Castors on a hospital robot throw mop water upward, and electronics stand in the bay beside them. A wall round each front castor must keep that spray out of the bay.

Measured from the swivel axis and the ground:

- Castor wheel: 100 diameter, 25 wide, axle 30 behind the swivel axis. It swivels endlessly.
- Floor plate: from 32 to 36.8 high. Its nearest outer edge is 98 from the axis. Its hole will be cut to suit the wall.
- Support above the castor: 84 wide along the robot, underside at 125, flat out to 90 from the axis on the inboard side.
- Assembly from below, before the castor goes in.
- Water, disinfectant and grit; no load beyond handling.
- 200 a year.

The wheel's outer corner sweeps √(80² + 12.5²) = 81 mm from the axis. The support's underside is flat only to 90 mm. The wall has to fit between those radii.

Plastic duct of 180 mm outside diameter and 2.5 mm wall does so. Its bore leaves 6.5 mm round the wheel, room for grit, and its outside ends where the flat ends. About 8 mm of floor plate remains outside the hole. PVC doesn't rust and stands wet cleaning, and duct needs no tool: the ring is one saw cut to length.

It is 93 mm long, from the floor plate's underside at 32 up to the support at 125. That is 25 mm above the top of the wheel. Plain ends let it be pushed up through the floor until it meets the support. Adhesive sealant at the floor plate and the support holds it there and closes the gap round the hole. Fore and aft of the support its top stays open; whether spray gets over is to be tested.

The model, in CadQuery:

```python
"""Front splash ring."""

import cadquery as cq

FLOOR_Z = 32
FRONT = 0
SPLASH_D = (180, 150)
SPLASH_WALL = 2.5
CASTOR_H = (125, 100)


def sleeve(d, bore, z0, z1):
    return (
        cq.Workplane("XY", origin=(0, 0, z0))
        .circle(d / 2)
        .circle(bore / 2)
        .extrude(z1 - z0)
    )


end = FRONT

result = sleeve(SPLASH_D[end], SPLASH_D[end] - 2 * SPLASH_WALL, FLOOR_Z, CASTOR_H[end])
```
